Refrigerant must get from the front compartment of an air conditioner, through a partition, to the distributor of the evaporator behind it.

All points lie at one height and are measured from the bottom of the distributor's socket.
- Distributor socket: opens forward.
- Elbow socket: opens to the rear, its bottom 100 mm to the left and 185.8 mm forward. Both sockets have a 9.62 mm bore and are 7 mm deep.
- The evaporator's fins end 9 mm forward; the partition's foam lining starts at 61 mm and its sheet at 67 mm.
- The sheet has a 14 mm hole, 100 mm to the left. A grommet of 9 mm bore must seal on the pipe there.
- The pipe is brazed to the evaporator first, and goes through the hole as the coil is pushed in from the rear.
- Up to 26 bar.
- 400 pieces a year.

Both ends lie at one height, so the pipe stays in one plane and has two square bends: forward out of the distributor, left across the fins, then forward through the partition.

The cross run lies 35.8 mm forward, near the middle of the space between fins and lining. It clears the fins by 22 mm and the lining by 20 mm.

The last leg is straight for 130 mm. It begins 11 mm before the partition's sheet, so the grommet grips a round, straight length, and the leg slides through the hole when the coil goes in.

I take soft copper tube, 9.52 x 0.7 mm, which fits the sockets with 0.1 mm of play for the braze. It is 0.5 mm thicker than the grommet's bore, and so seals there. The bends have a radius of 20 mm and leave 9 mm straight outside the distributor's socket. Stress at 26 bar is 2.6 x 9.52 / (2 x 0.7) = 18 MPa.

The model, in OpenSCAD:

```openscad
// Feed tail.

$fn = 96;

SHEET = 1.2;
CASE_DEPTH = 345;  // from the cabinet wall to the seam of the front covers
OUTLET_GAP = 12;
TUBE_D = 9.52;
PIPE_WALL = 0.7;
ROW_PITCH = 22;
FITTING_REACH = 12;
HEADER_X = 250;
PIPE_BEND = 20;
// the rows' y from inlet to outlet
CONDENSER_ROWS = [for (k = [0:3]) -CASE_DEPTH + ROW_PITCH * (k + 0.5)];
EVAPORATOR_ROWS = [for (k = [0:2]) -SHEET - OUTLET_GAP - ROW_PITCH * (k + 0.5)];
FEED_X = 150;
FEED_Y = -106;
FEEDER_REACH = 32;
DISTRIBUTOR_LENGTH = 14;
DISTRIBUTOR_Y = EVAPORATOR_ROWS[0] - FEEDER_REACH - DISTRIBUTOR_LENGTH;
LIQUID_END_Y = CONDENSER_ROWS[3];

FEED_ROUTE = [
    [HEADER_X, DISTRIBUTOR_Y],
    [HEADER_X, FEED_Y],
    [FEED_X, FEED_Y],
    [FEED_X, LIQUID_END_Y + FITTING_REACH]
];
points = [for (p = FEED_ROUTE) p - FEED_ROUTE[0]];
eps = 0.01;

// Stations of a quarter bend: the point, and the angle of the route's left side.
function bend(centre, side, from, to, steps = $fn / 4) = [
    for (k = [0:steps])
        let (a = from + (to - from) * k / steps)
        [centre + side * PIPE_BEND * [cos(a), sin(a)], a]
];

// The feed route, lengthened by extra at both ends.
function route(extra = 0) = concat(
    [[points[0] + [0, extra], 0]],
    bend(points[1] + [-PIPE_BEND, PIPE_BEND], 1, 0, -90),
    bend(points[2] + [PIPE_BEND, -PIPE_BEND], -1, -90, 0),
    [[points[3] - [0, extra], 0]]
);

// A round rod along a list of stations.
module rod(path, d) {
    n = $fn;
    last = len(path) - 1;
    polyhedron(
        points = [
            for (s = path, j = [0:n - 1])
                let (t = 360 * j / n, u = d / 2 * cos(t))
                [s[0][0] + u * cos(s[1]), s[0][1] + u * sin(s[1]), d / 2 * sin(t)]
        ],
        faces = concat(
            [[for (j = [0:n - 1]) j]],
            [
                for (i = [0:last - 1], j = [0:n - 1])
                    let (m = (j + 1) % n)
                    [i * n + j, (i + 1) * n + j, (i + 1) * n + m, i * n + m]
            ],
            [[for (j = [n - 1:-1:0]) last * n + j]]
        ),
        convexity = 6
    );
}

module tube(d, wall) {
    difference() {
        rod(route(), d);
        rod(route(eps), d - 2 * wall);
    }
}

tube(TUBE_D, PIPE_WALL);
```
